This tube joins a vacuum pump's body to its inlet flange and carries the whole pump. At one end is a flat wall, 2.5 mm thick, with a 41 mm hole; at the other, 28.5 mm from the wall's outer face, is the stop of a 42.3 mm socket in a knife-edge insert with a 39 mm bore. A loose bolt ring with a 43 mm bore must slide and turn over the tube, gas should pass as freely as possible, both joints are welded from the vacuum side, and across the axis 78 N acts 58.5 mm behind the wall's outer face and a cable pull of 50 N acts 196 mm behind it; the pump is also baked at 350 °C.

Gas flow asks for the widest bore and the ring allows little more than 42 mm outside, so I use 42 x 1.5 mm tube in 304. Its 39 mm bore runs on flush into the insert.

One end is turned down to a spigot of 40.8 mm, 2.5 mm long. The spigot centres the tube in the 41 mm hole and ends level with the wall's inner face, where the welder can reach it. The shoulder behind it sets the length, so no jig has to. The other end is cut square and stands on the socket's stop; the whole piece is 31 mm long.

Together the loads bend the spigot with up to 4.6 + 9.8 = 14.4 N·m, and 14.4 N·m / 1,100 mm³ is 13 MPa. Strength therefore doesn't set the wall thickness, and a stock tube will do.

CAD program (CadQuery, mm):

```python
"""Inlet neck. z = 0 is the spigot's end, level with the wall's inner face; the wall's outer face is z = 2.5."""

import cadquery as cq

CF40_TUBE = 42
BODY_L = 117
WALL = 2.5
HOLE_PLAY = 0.2
INLET_HOLE = 41
INLET_Y = 91.5
NECK_WALL, NECK_STOP = 1.5, 4.5
NECK_BORE = CF40_TUBE - 2 * NECK_WALL
NECK_Y = BODY_L / 2 - WALL
NECK_L = INLET_Y - NECK_STOP - NECK_Y

result = (
    cq.Workplane("XY")
    .circle((INLET_HOLE - HOLE_PLAY) / 2)
    .extrude(WALL)
    .faces(">Z")
    .workplane()
    .circle(CF40_TUBE / 2)
    .extrude(NECK_L - WALL)
    .faces(">Z")
    .workplane()
    .hole(NECK_BORE)
)
```
